Eight times a year we need the housing for the thrust bearing of a worm that drives a rover's leg. It sits on a gearbox's flat end face, centred in a 23 mm bore on the worm's axis. The bearing is 8 × 22 × 11 mm and starts 3 mm outside that face. The worm pushes with up to 1,110 N either way; a cap outside takes the outward push on the bearing's outer ring, and this part the inward one. The cap is 44 mm across, centred 7 mm above the worm, and has a 26 mm bore on the worm's axis to locate on. Four M3 screws run through to the gearbox, at ±16 mm level with the worm and at ±12.4 mm, 19.4 mm above it. A 5 mm cable plug passes 17 mm to the right of the worm's axis, seen from the cap, and 10.5 mm up.

Bearing, gearbox and cap must share one axis, so everything that locates is turned from 6061-T6 about the bearing's seat: a 22.96 mm spigot for the gearbox, the 22 mm seat, and a 25.9 mm neck for the cap. Only the rim is off-centre. It is milled afterwards to 46 mm across, 7 mm higher, so it shows 1 mm all round the cap.

The inward push lands on a shoulder between 19 and 22 mm diameter. That is 97 mm², so 1,110 N gives 11.5 MPa, and the metal behind it reaches 6 mm back through the spigot. The neck covers 9.5 of the bearing's 11 mm. The last 1.5 mm stands proud, so the cap can bear on the outer ring and not on the neck. The rim is 4 mm thick, with 3.4 mm screw holes and a 5.5 mm hole for the plug.

The part in CadQuery (millimetres):

```python
"""Thrust housing, on the worm's axis: z looks outward, y up, and the gearbox's end face lies at z = 22."""

from math import cos, radians, sin
import cadquery as cq

HIP_X = 76
BEARINGS = {"6904": (20, 37, 9), "6801": (12, 21, 5), "30-8": (8, 22, 11), "3801": (12, 21, 7), "626": (6, 19, 6), "688": (8, 16, 5), "6707": (35, 44, 5)}
ROCKER_L = 196
MODULE = 1.5
SECTOR_TEETH = 24
WORM_PD = 18
WORM_L = 22
WORM_HUB = (12, 14)
CENTRES = (MODULE * SECTOR_TEETH + WORM_PD) / 2
GEARBOX_END = ROCKER_L / 2 - HIP_X
WORM_BORE = (23, 37)
HOUSING_D = 46
CAP_DROP = 20
CAP_RISE = CENTRES - CAP_DROP  # the worm lies under the middle of housing and cap
CAP_LOW_SCREWS = 32
CAP_HIGH_SCREWS = (17.5, 45)
THRUST_AT = WORM_L / 2 + WORM_HUB[1]
WAY_SPOT = (17, 10.5)
ENCODER_PLUG = (5, 14, 3.5)
CLEAR = {2: 2.4, 2.5: 2.9, 3: 3.4, 4: 4.5, 5: 5.5}


def polar(r, angle):
    return r * cos(radians(angle)), r * sin(radians(angle))


def pair(span, y=0):
    return [(-span / 2, y), (span / 2, y)]


CAP_SCREWS = pair(CAP_LOW_SCREWS, -CAP_RISE) + [polar(CAP_HIGH_SCREWS[0], angle) for angle in (CAP_HIGH_SCREWS[1], 180 - CAP_HIGH_SCREWS[1])]
CAP_SPOTS = [(x, y + CAP_RISE) for x, y in CAP_SCREWS]  # from the worm's axis
THRUST_END = THRUST_AT + BEARINGS["30-8"][2]
HOUSING_FACE, HOUSING_SPIGOT, NECK_R, NECK_END = GEARBOX_END + 4, GEARBOX_END - 3, 13, THRUST_END - 1.5
THRUST_SEAT_R, THRUST_LAND_R = BEARINGS["30-8"][1] / 2, 9.5


def top(z):
    return cq.Workplane("XY", origin=(0, 0, z))


flange = (
    top(GEARBOX_END)
    .moveTo(0, CAP_RISE).circle(HOUSING_D / 2)
    .pushPoints(CAP_SPOTS).circle(CLEAR[3] / 2)
    .pushPoints([WAY_SPOT]).circle((ENCODER_PLUG[0] + 0.5) / 2)
    .extrude(HOUSING_FACE - GEARBOX_END)
)
spigot = top(HOUSING_SPIGOT).circle(WORM_BORE[0] / 2 - 0.02).extrude(GEARBOX_END - HOUSING_SPIGOT)
neck = top(HOUSING_FACE).circle(NECK_R - 0.05).extrude(NECK_END - HOUSING_FACE)

housing = (
    flange
    .union(spigot.faces("<Z").edges().chamfer(0.4))
    .union(neck.faces(">Z").edges().chamfer(0.4))
    .cut(top(HOUSING_SPIGOT).circle(THRUST_LAND_R).extrude(THRUST_AT - HOUSING_SPIGOT))
    .cut(top(THRUST_AT).circle(THRUST_SEAT_R).extrude(NECK_END - THRUST_AT))
    .faces(">Z").edges(cq.selectors.RadiusNthSelector(0)).chamfer(0.4)
)

result = housing
```
